Under the centrifuge we need a vessel that catches melt water from the chamber's hose. It must take 50 mL between emptyings and come out to the left by hand, without the machine being lifted.

Positions are from the rotor's axis, heights from the bench on which it lies. The hose, Ø9.5, ends 8.5 mm up and 70 mm to the left. The machine's underside is 10 mm up, but a plate at 8 mm reaches 63.5 mm to the left. Screw heads below that plate reach 49 mm to the left and come lower still. Two more heads, 120 mm to the left, hang down to 6.9 mm; the free passage between them runs from 41 mm in front of the axis to 106 mm behind it. The machine's left wall is at 155 mm.

Expect water, detergent and some ethanol. 2,000 a year.

There are only 8 mm of height, so the volume has to come from area. The tray is 115 x 140 mm and 7.5 mm high, which leaves 0.5 mm under the plate and 1 mm under the hose.

Inside it is 112 x 137 mm at the rim and 6 mm deep, about 91 mL brimful. The required 50 mL stands 50,000 / 15,200 = 3.3 mm deep, so 2.7 mm of wall remains against slopping as it slides.

It lies from 50 to 165 mm left of the axis. The inner edge stops 1 mm short of the screw heads under the plate, and the outer edge stands 10 mm out of the machine as a grip. Front and rear edges pass the other two heads by 3 and 4 mm.

Polypropylene stands water, detergent and ethanol. The tray is moulded with an even 1.5 mm wall. Its sides lean 3° to release from the mould, and rounded corners make it easy to wipe.

The model, in build123d:

```python
"""Drip tray. The origin is on the bench under the tray's middle, 107.5 mm to the left of the rotor's axis and 32 mm behind it; x points right, y to the rear."""

from build123d import *

TRAY_SIZE = (115, 140, 7.5)
TRAY_WALL = 1.5


def level(z):
    return Plane.XY.offset(z)


def tray_body(inset=0):
    with BuildPart() as p:
        with BuildSketch(level(TRAY_SIZE[2])):
            RectangleRounded(TRAY_SIZE[0] - 2 * inset, TRAY_SIZE[1] - 2 * inset, 8 - inset)
        extrude(amount=inset - TRAY_SIZE[2], taper=3)
        fillet(p.edges().group_by(Axis.Z)[0], 2.5 - inset)
    return p.part


with BuildPart() as p:
    add(tray_body())
    add(tray_body(TRAY_WALL), mode=Mode.SUBTRACT)

result = p.part
```
